Design the housing of a 1 kW servo motor, 30,000 a year. Depths run rearward from the mounting face, in mm.

- Machine: flange 130 square, 12 thick; pilot 110 h7 × 6; four M8 on a 145 circle, diagonal, driven from behind.
- Lip seal 38 × 7 from −4. A hub turns at −5.
- Bearing 52 × 15 from 5, clamped by a plate with four M3 on a 58.6 circle, diagonal.
- Steel stator core, 120.1 across, 25 to 65, keyed at the top by an M4 dog screw at 60.
- Rear bracket at 93: spigot 121 × 6.5, four M4 at (±36.8, ±58).
- On top, 67.5 above the axis, centred at 70.5: a 38 square block, four 5.2 feet sunk 1, M3 at 29.4 spacing. A 17 × 7 plug passes down at 78. An M4 earth lug lies at 63, 7.5 aside.

The bearing carries 746 N, the core 14.3 N m and 40 W. IP65. Pressure-cast walls may be 7 thick at most.

The 12 mm flange rules out pressure casting here, so the frame is gravity die-cast in A356, then turned and drilled.

The core goes into a 120 mm bore, 0.1 mm tight, and stops on a shoulder at depth 25. The bracket's seat is 121 mm, so the core passes it. The bearing's seat is 14.8 mm deep: the 15 mm ring stands proud and the plate clamps it. Four 3 mm ribs tie this hub to the barrel.

Outside, fins 3 mm thick at the tip shed the heat and still fill. The corner channel's draft thins the lowest on each side toward the rear, so the groove above it ends 39.1 mm below the axis: that fin is 3.9 mm thick at the flange and 3.1 mm at the rear end. A groove down to 39.9 mm would leave 2.3 mm there, 0.7 mm too thin to fill surely. Four corner channels run to the rear end, so that an M8 head and its key reach the flange; a 13 mm head clears the barrel by about 1 mm. The seal boss ends at −4, 1 mm short of the turning hub.

On top, a flat pad has counterbores for the block's feet and a 22 × 15 mm window for the plug. A keyhole-shaped pocket keeps the earth lug from turning.

CAD program (build123d, mm):

```python
"""Frame."""

from functools import cache
from math import cos, radians, sin, tan
from build123d import *

FLANGE, FLANGE_T, ACROSS_CORNERS = 130, 12, 165
PILOT_D, PILOT_H = 109.98, 6
BOLT_CIRCLE, BOLT_HOLE = 145, 9
RECESS_D, RECESS_RIM_Z, RECESS_HUB_Z = 102, -1, -2
BOSS_FOOT_D, BOSS_TOP_D, BOSS_Z = 51, 45, -4  # boss, ribs and seal stay 1 behind the shaft's shoulder, on which a hub seats
FACE_RIB_W, FACE_RIB_H, RECESS_BLEND = 6.5, 1.8, 0.8
EDGE_BREAK = 0.4  # on the mounting face's rim and holes, and inside the pilot ring
FRAME_END_Z, BARREL_D = 93, 130
CHANNEL = 43  # from the middle planes to the four bolt channels
SIDE_GROOVES = [(28.2, 32.6), (22.4, 25.2), (16.6, 19.4), (-16.8, -19.6), (-22.6, -25.8), (-28.8, -32.2), (-35.2, -39.1)]  # the last leaves the lowest fin 3 thick at the rear end, where the corner channel's draft thins it
FIN_ROOT_R = 1
TOP_GROOVE = (27, 32)  # the underside has the same pair
DRAFT = 0.6
CORE_DRAFT = 2
FIN_DRAFT = 2
SHORT_DRAFT = 3
CORNER_DRAFT, RECESS_DRAFT = 2, 5  # of the flange's cut corners, and inside the pilot ring
FRAME_STOCK = 1
WALL_Z = 3.5  # inside of the front wall
FRONT_HUB_D, INNER_RIB_W, INNER_RIB_Z = 65, 3, 12
SEAT_D = 121
SEAT_L = 7
TIE_X, TIE_Y, TIE_DEPTH = 36.8, 58, 9.5  # four M4 in the thick bars
PAD_Y, POWER_Z = 67.5, 70.5
WINDOW_W, WINDOW_L, WINDOW_Z = 22, 15, 78  # for the power leads and their plug
SEAL_D = 38
SEAL_W = 7
SEAL_Z = BOSS_Z
SEAL_STOP_D, RELIEF_D, RELIEF = 35, 46, 0.7
FRONT_D = 52
FRONT_W = 15
FRONT_Z = 5
KEEPER_Z = FRONT_Z + FRONT_W
KEEPER_CIRCLE = 58.6
HUB_FACE_Z = KEEPER_Z - 0.2  # the ring, 14.88 to 15 wide, stands proud of its seat, so that the keeper clamps it
LEAD_IN = 0.5
CORE_Z = 25
STATOR_D = 120
LOCK_Z = 60
SHELL_HOLES = 29.4
BLOCK = 38
FOOT_SEAT_D, FOOT_SUNK = 5.3, 1  # counterbores in the pad locate the block's feet
LUG_REACH = 9
EARTH_X, EARTH_Y, EARTH_Z = -7.5, PAD_Y - 0.5, 63  # its M4 screw, on the floor of a keyhole that keeps the lug from turning
KEYHOLE_D, KEYHOLE_W = 8.5, 4
BLOCK_THREAD = 6.5
KEEPER_THREAD = 7.5
LOW = (Align.CENTER, Align.CENTER, Align.MIN)
HIGH = (Align.CENTER, Align.CENTER, Align.MAX)


def slope(length, degrees):
    return length * tan(radians(degrees))


def polar(radius, degrees):
    return radius * cos(radians(degrees)), radius * sin(radians(degrees))


def corners(x, y):
    return [(x, y), (-x, y), (-x, -y), (x, -y)]


SHELL_CORNERS = corners(SHELL_HOLES / 2, SHELL_HOLES / 2)


def diagonals(circle):
    return [polar(circle / 2, 45 + 90 * k) for k in range(4)]


def half_section(*points):
    """A profile of (radius, z) to revolve about Z."""
    with BuildSketch(Plane.XZ) as profile:
        Polygon(*points, align=None)
    return profile.sketch


def upright(y, z, x=0):
    """A level plane at that height and depth, facing up."""
    return Plane((x, y, z), x_dir=(1, 0, 0), z_dir=(0, 1, 0))


def side_groove(near, far, way):
    """A cooling groove along the side that faces way * X, from the panel down to the barrel."""
    length = FRAME_END_Z
    with BuildPart() as groove:
        with BuildSketch(Plane((way * FLANGE / 2, (near + far) / 2, FLANGE_T + length / 2), x_dir=(0, 1, 0), z_dir=(-way, 0, 0))):
            Rectangle(abs(far - near), length)
        extrude(amount=16, taper=FIN_DRAFT)
        Cone(BARREL_D / 2, BARREL_D / 2 - slope(2 * length, DRAFT), 2 * length, align=LOW, mode=Mode.SUBTRACT)
        fillet(groove.faces().filter_by(GeomType.CONE).edges().sort_by(SortBy.LENGTH)[-2:], FIN_ROOT_R)
    return groove.part


def roof_groove(turn, side, z):
    """The section of a groove beside a thick bar on top or underneath; it widens toward the rear."""
    grow, barrel = slope(z - FLANGE_T, DRAFT), BARREL_D / 2 - slope(z, DRAFT)
    near, far = TOP_GROOVE
    with BuildSketch(Plane.XY.offset(z).rotated((0, 0, turn))) as section:
        with Locations((FLANGE / 2 + 2, side * (near + far) / 2)):
            Rectangle(20, far - near + 2 * grow, align=(Align.MAX, Align.CENTER))
        Circle(barrel, mode=Mode.SUBTRACT)
        fillet(section.vertices().sort_by(Axis.X)[:2], 1.2)
    return section.sketch


def channel_section(turn, z):
    """A corner channel for a mounting bolt and its key."""
    wall, barrel = CHANNEL - slope(z - FLANGE_T, DRAFT), BARREL_D / 2 - slope(z, DRAFT)
    with BuildSketch(Plane.XY.offset(z).rotated((0, 0, turn))) as section:
        with Locations((wall, wall)):
            Rectangle(30, 30, align=Align.MIN)
        Circle(barrel, mode=Mode.SUBTRACT)
        fillet(section.vertices().sort_by_distance((0, 0, 0))[:2], 1.5)
    return section.sketch


@cache
def frame_room():
    """What the die's long core forms: the room for the stator round the front bearing's hub."""
    end, bore = FRAME_END_Z + FRAME_STOCK, STATOR_D / 2 - FRAME_STOCK
    hub, seat = FRONT_HUB_D / 2, FRONT_D / 2 - FRAME_STOCK
    with BuildPart() as room:
        revolve(half_section(
            (0, FRONT_Z + FRAME_STOCK), (seat - slope(FRONT_W, SHORT_DRAFT), FRONT_Z + FRAME_STOCK), (seat, HUB_FACE_Z + FRAME_STOCK), (hub, HUB_FACE_Z + FRAME_STOCK),
            (hub + slope(HUB_FACE_Z - WALL_Z, SHORT_DRAFT), WALL_Z), (bore - slope(end - WALL_Z, CORE_DRAFT), WALL_Z), (bore, end), (0, end)), Axis.Z)
        fillet(room.edges().filter_by(GeomType.CIRCLE).filter_by_position(Axis.Z, WALL_Z - 0.1, WALL_Z + 0.1), 2)
        fillet(room.edges().filter_by(GeomType.CIRCLE).filter_by_position(Axis.Z, FRONT_Z, FRONT_Z + 2), 1.5)
        with BuildSketch(Plane.XY.offset(INNER_RIB_Z)):
            with PolarLocations((FRONT_HUB_D + STATOR_D) / 4 - 1, 4):
                Rectangle((STATOR_D - FRONT_HUB_D) / 2 + 2, INNER_RIB_W)
        extrude(amount=WALL_Z - INNER_RIB_Z - 1, taper=-SHORT_DRAFT, mode=Mode.SUBTRACT)
    return room.part


@cache
def frame_window():
    """The opening through which the phase plug reaches the connection board."""
    with BuildPart() as window:
        with BuildSketch(upright(PAD_Y + FRAME_STOCK, WINDOW_Z)):
            RectangleRounded(WINDOW_W, WINDOW_L, 3)
        extrude(amount=-13, taper=SHORT_DRAFT)
    return window.part


@cache
def cast_frame():
    """The frame as it leaves the die; the seal boss is still solid, and feeds the bearing hub."""
    end, pilot, recess = FRAME_END_Z + FRAME_STOCK, PILOT_D / 2 + FRAME_STOCK, RECESS_D / 2
    front = -PILOT_H - FRAME_STOCK
    with BuildPart() as frame:
        with BuildSketch(Plane.XY.offset(-FRAME_STOCK)):
            Rectangle(FLANGE, FLANGE)
        extrude(amount=end + FRAME_STOCK, taper=DRAFT)
        with Locations((0, 0, -FRAME_STOCK)):
            Cone(ACROSS_CORNERS / 2, ACROSS_CORNERS / 2 - slope(end + FRAME_STOCK, CORNER_DRAFT), end + FRAME_STOCK, align=LOW, mode=Mode.INTERSECT)
        for turn in range(0, 360, 90):
            loft([channel_section(turn, z) for z in (FLANGE_T, end + 1)], ruled=True, mode=Mode.SUBTRACT)
        for turn, side in ((90, 1), (90, -1), (270, 1), (270, -1)):
            loft([roof_groove(turn, side, z) for z in (FLANGE_T, end + 1)], ruled=True, mode=Mode.SUBTRACT)
        add([side_groove(*groove, way) for groove in SIDE_GROOVES for way in (1, -1)], mode=Mode.SUBTRACT)
        # Pad for the connector block
        with BuildSketch(upright(PAD_Y + FRAME_STOCK, POWER_Z)):
            RectangleRounded(BLOCK - 0.5, BLOCK - 0.5, 4)
        extrude(amount=-5, taper=-SHORT_DRAFT)
        # Pilot ring, conical floor and seal boss
        floor_rim = recess - slope(PILOT_H + RECESS_RIM_Z, RECESS_DRAFT)
        with BuildSketch(Plane.XZ) as face:
            Polygon((0, 0), (0, BOSS_Z), (BOSS_TOP_D / 2, BOSS_Z), (BOSS_TOP_D / 2 + 1, RECESS_HUB_Z - 1), (BOSS_FOOT_D / 2, RECESS_HUB_Z), (floor_rim, RECESS_RIM_Z),
                    (recess, front), (pilot, front), (pilot + slope(PILOT_H, SHORT_DRAFT), -FRAME_STOCK), (pilot, 0), align=None)
            fillet([v for v in face.vertices() if BOSS_TOP_D / 2 - 0.1 < v.X < floor_rim + 0.1], RECESS_BLEND)
        revolve(axis=Axis.Z)
        # Four ribs on the diagonals
        for turn in range(45, 360, 90):
            ends = [(BOSS_TOP_D / 2 + 0.3, RECESS_HUB_Z), (recess + 1, RECESS_RIM_Z)]
            for radius, z in ends:
                with BuildSketch(Plane((*polar(radius, turn), z), x_dir=(*polar(1, turn + 90), 0), z_dir=(*polar(1, turn), 0))):
                    Polygon(*[(way * (FACE_RIB_W / 2 + out), rise) for way, out, rise in ((-1, 0, -FACE_RIB_H), (1, 0, -FACE_RIB_H), (1, 1.2, 1), (-1, 1.2, 1))], align=None)
            loft(ruled=True)
        add([frame_room(), frame_window()], mode=Mode.SUBTRACT)
    return frame.part


RECESS_EDGE_R = RECESS_D / 2 - slope(FRAME_STOCK, RECESS_DRAFT)
FRAME_RECESS_CUT = [(RECESS_EDGE_R + EDGE_BREAK, -PILOT_H), (RECESS_EDGE_R - EDGE_BREAK, 2 * EDGE_BREAK - PILOT_H)]
FRAME_FRONT_CUT = [(PILOT_D / 2 - LEAD_IN, -PILOT_H), (PILOT_D / 2, LEAD_IN - PILOT_H), (PILOT_D / 2, 0)]
FRAME_SEAL_CUT = [(SEAL_D / 2 + LEAD_IN, BOSS_Z), (SEAL_D / 2, BOSS_Z + LEAD_IN), (SEAL_D / 2, SEAL_Z + SEAL_W), (SEAL_STOP_D / 2, SEAL_Z + SEAL_W), (SEAL_STOP_D / 2, FRONT_Z - RELIEF)]
FRAME_HUB_CUT = [(FRONT_D / 2 + LEAD_IN, HUB_FACE_Z), (FRONT_D / 2, HUB_FACE_Z - LEAD_IN), (FRONT_D / 2, FRONT_Z), (RELIEF_D / 2, FRONT_Z), (RELIEF_D / 2, FRONT_Z - RELIEF)]
FRAME_BORE_CUT = [(SEAT_D / 2 + 0.6, FRAME_END_Z), (SEAT_D / 2, FRAME_END_Z - 1), (SEAT_D / 2, FRAME_END_Z - SEAT_L), (STATOR_D / 2, FRAME_END_Z - SEAT_L - 1), (STATOR_D / 2, CORE_Z)]

far = ACROSS_CORNERS / 2 + 1
with BuildPart() as frame:
    add(cast_frame())
    # Mounting face and pilot
    revolve(half_section(*FRAME_RECESS_CUT[::-1], *FRAME_FRONT_CUT, (far, 0), (far, -10), (RECESS_D / 2 - 1, -10)), Axis.Z, mode=Mode.SUBTRACT)
    # Seal seat, bearing seat, stator bore, bracket seat and rear face
    revolve(half_section(
        (0, BOSS_Z), *FRAME_SEAL_CUT, *FRAME_HUB_CUT[::-1], (FRONT_HUB_D / 2 + 1, HUB_FACE_Z), (FRONT_HUB_D / 2 + 1, CORE_Z), *FRAME_BORE_CUT[::-1],
        (far, FRAME_END_Z), (far, FRAME_END_Z + 2), (0, FRAME_END_Z + 2)), Axis.Z, mode=Mode.SUBTRACT)
    with Locations(upright(PAD_Y, POWER_Z)):
        Box(BLOCK + 2, BLOCK + 2, 2, align=LOW, mode=Mode.SUBTRACT)
        with Locations(*SHELL_CORNERS):
            Cylinder(3 / 2, BLOCK_THREAD, align=HIGH, mode=Mode.SUBTRACT)
            Cylinder(FOOT_SEAT_D / 2, FOOT_SUNK, align=HIGH, mode=Mode.SUBTRACT)
    with BuildSketch(upright(EARTH_Y, EARTH_Z, EARTH_X)):
        Circle(KEYHOLE_D / 2)
        SlotCenterPoint((0, -LUG_REACH / 2), (0, -LUG_REACH), KEYHOLE_W)
    extrude(amount=PAD_Y - EARTH_Y, mode=Mode.SUBTRACT)
    with Locations(upright(PAD_Y, EARTH_Z, EARTH_X), upright(PAD_Y, LOCK_Z)):
        Cylinder(4 / 2, 10, align=HIGH, mode=Mode.SUBTRACT)
    with Locations(*diagonals(BOLT_CIRCLE)):
        Cylinder(BOLT_HOLE / 2, FLANGE_T, align=LOW, mode=Mode.SUBTRACT)
    with Locations(*[(x, y, FRAME_END_Z) for x, y in corners(TIE_X, TIE_Y)]):
        Cylinder(4 / 2, TIE_DEPTH, align=HIGH, mode=Mode.SUBTRACT)
    with Locations(*[(x, y, HUB_FACE_Z) for x, y in diagonals(KEEPER_CIRCLE)]):
        Cylinder(3 / 2, KEEPER_THREAD, align=HIGH, mode=Mode.SUBTRACT)
    # Broken edges of the mounting face
    mounting_face = frame.faces().filter_by(Plane.XY).sort_by_distance((FLANGE / 2, 0, 0))[0]
    hole_mouths = mounting_face.edges().filter_by(GeomType.CIRCLE).sort_by(SortBy.RADIUS)[:4]
    chamfer([*mounting_face.outer_wire().edges(), *hole_mouths], EDGE_BREAK)

result = frame.part
```
